This plate ties the tops of three posts in a humanoid robot's chest together and carries the whole robot on a hoist. One is needed.
- Datum: the neck's axis, x to the side, y to the rear, z = 0 at the posts' tops.
- Front post: 40 x 20 mm, centred at (0, -92), M5 threads at x = ±12. Rear posts: 20 x 20, at (±80, 76), one M5 thread each.
- Two lifting eyes, M8 with 13 mm of thread, at (±96, 14). The robot weighs up to 80 kg; allow twice that for jerks, 785 N an eye.
- A 56 x 46 mm controller board lies on top at (0, -76), on 3 mm spacers, its two M3 screws 38 mm apart along y.
- The neck is already in place. At this height its motors reach 75 mm to the side between y = -13 and 38, and 109 mm to the rear.

The neck's motors lie at the plate's own height and one reaches far back, so a closed ring is impossible. The plate is a U, open to the rear, with 156 mm between its arms: 3 mm clear of the side motor. The open end also lets it slide in from the front round the finished neck, just above the motors, and drop onto the posts.

I mill it from 8 mm 6061. That gives the M8 eyes 8 mm of thread. Each eye loads an arm between the front and rear posts: 785 N, 106 mm from one and 62 from the other, bends it by 31 N m. The arm is 34 mm wide there, less the 8 mm hole, so the stress is about 110 MPa against a yield near 275. Some twist comes on top, since the eyes stand outside the line between the posts. It is worst where the arm slants in toward the front post and narrows to about 20 mm. There 23 N m of twist and 6 N m of bending make about 130 MPa, still under half the yield.

The M5 heads are sunk 4 mm in the top. They stand 1 mm proud, which leaves 2 mm under the board. The board's M3 holes are tapped in the front web.

The part in build123d (millimetres):

```python
"""Yoke plate."""

from build123d import *

CLEARANCE = {2: 2.4, 2.5: 2.9, 3: 3.4, 4: 4.5, 5: 5.5, 6: 6.6, 8: 9}  # ISO 273
COUNTERBORE = {2: 4.4, 2.5: 5, 3: 6.5, 4: 8, 5: 10, 6: 11}
X, Y, Z = Vector(1, 0, 0), Vector(0, 1, 0), Vector(0, 0, 1)
UP = (Align.CENTER, Align.CENTER, Align.MIN)


def both(*points):
    """Each point and its mirror image across x = 0."""
    return [(side * x, y) for x, y in points for side in (1, -1)]


def symmetric(*points):
    """An outline from its right half, which runs from the bottom to the top."""
    return [*points, *((-p[0], *p[1:]) for p in points[::-1] if p[0])]


def top(z):
    return Z, z


def frame(origin, z=Z, x=X):
    return Plane(Vector(origin), x_dir=Vector(x), z_dir=Vector(z)).location


def spots(face, points):
    """Places on a face, z pointing out of it. A face is a Location, or (normal, coordinate) with points in the two other coordinates."""
    if isinstance(face, Location):
        return [face * Pos(*p) for p in points]
    normal, at = face
    k = [abs(v) for v in normal].index(1)
    return [frame((*p[:k], at, *p[k:]), normal, X if k else Y) for p in points]


def turned(*profile, plane=Plane.XY, mode=Mode.ADD):
    """Revolves a profile of (diameter, z) points; a third number breaks that corner by a chamfer."""
    points = []
    for before, here, after in zip(profile[-1:] + profile[:-1], profile, profile[1:] + profile[:1]):
        a, b, c = (Vector(p[0] / 2, p[1]) for p in (before, here, after))
        points += [b + (n - b).normalized() * here[2] for n in (a, c)] if len(here) > 2 else [b]
    with BuildSketch(Plane(plane.origin, x_dir=plane.x_dir, z_dir=-plane.y_dir)) as section:
        Polygon(*points, align=None)
    revolve(section.sketch, axis=Axis(plane.origin, plane.z_dir), mode=mode)


def outline(points, mode=Mode.ADD):
    """A polygon in the open sketch; a third number rounds that corner."""
    if sum(a[0] * b[1] - b[0] * a[1] for a, b in zip(points, points[1:] + points[:1])) < 0:
        points = points[::-1]
    with BuildSketch() as shape:
        Polygon(*(p[:2] for p in points), align=None)
        for p in points:
            if len(p) > 2 and p[2]:
                fillet(shape.vertices().sort_by_distance(p[:2])[0], p[2])
    add(shape.sketch, mode=mode)


def across(axis, at):
    """The sketch plane square to an axis; it takes the two other coordinates."""
    return Plane.YZ.offset(at) if axis == X else Plane.XZ.offset(-at) if axis == Y else Plane.XY.offset(at)


def disc(d, start, end, at=((0, 0),), axis=Z, mode=Mode.ADD):
    with Locations(*spots((axis, start), at)):
        Cylinder(d / 2, end - start, align=UP, mode=mode)


def bore(d, start, end, at=((0, 0),), axis=Z):
    disc(d, start, end, at, axis, Mode.SUBTRACT)


def slab(points, start, end, axis=Z, mode=Mode.ADD, draw=outline):
    with BuildSketch(across(axis, start)) as shape:
        draw(points)
    extrude(shape.sketch, end - start, dir=axis, mode=mode)


def drilled(face, points, profile):
    """Holes of one (diameter, depth) profile into a face."""
    with BuildPart() as tool:
        turned((0, 0), *((d, -depth) for d, depth in profile), *[(0, -profile[-1][1])] * bool(profile[-1][0]))
    with Locations(*spots(face, points)):
        add(tool.part, mode=Mode.SUBTRACT)


def counterbored(face, points, size, sunk, depth):
    drilled(face, points, [(COUNTERBORE[size], 0), (COUNTERBORE[size], sunk), (CLEARANCE[size], sunk), (CLEARANCE[size], depth)])


BOARD_HOLES = both((19, 0))
FRONT_POST = (40, 20, (0, -92))
REAR_POST = (20, 20, (80, 76))
EYE_BOLT = (96, 14)
NECK_BOARD = -76


def post_screws(post):
    width, _, (x, y) = post
    return [(x + u, y) for u in ((-12, 12) if width > 30 else (0,))]


with BuildPart() as plate:
    slab(symmetric((30, -106, 6), (58, -60, 30), (112, -6, 8), (112, 30, 8), (92, 88, 6), (68, 88, 6), (78, 42, 20), (78, -14, 10), (30, -44, 14)), 0, 8)
    counterbored(top(8), [*post_screws(FRONT_POST), *both(*post_screws(REAR_POST))], 5, 4, 8)
    bore(8, 0, 8, both(EYE_BOLT))
    bore(3, 0, 8, [(0, NECK_BOARD + x) for x, _ in BOARD_HOLES])

result = plate.part
```
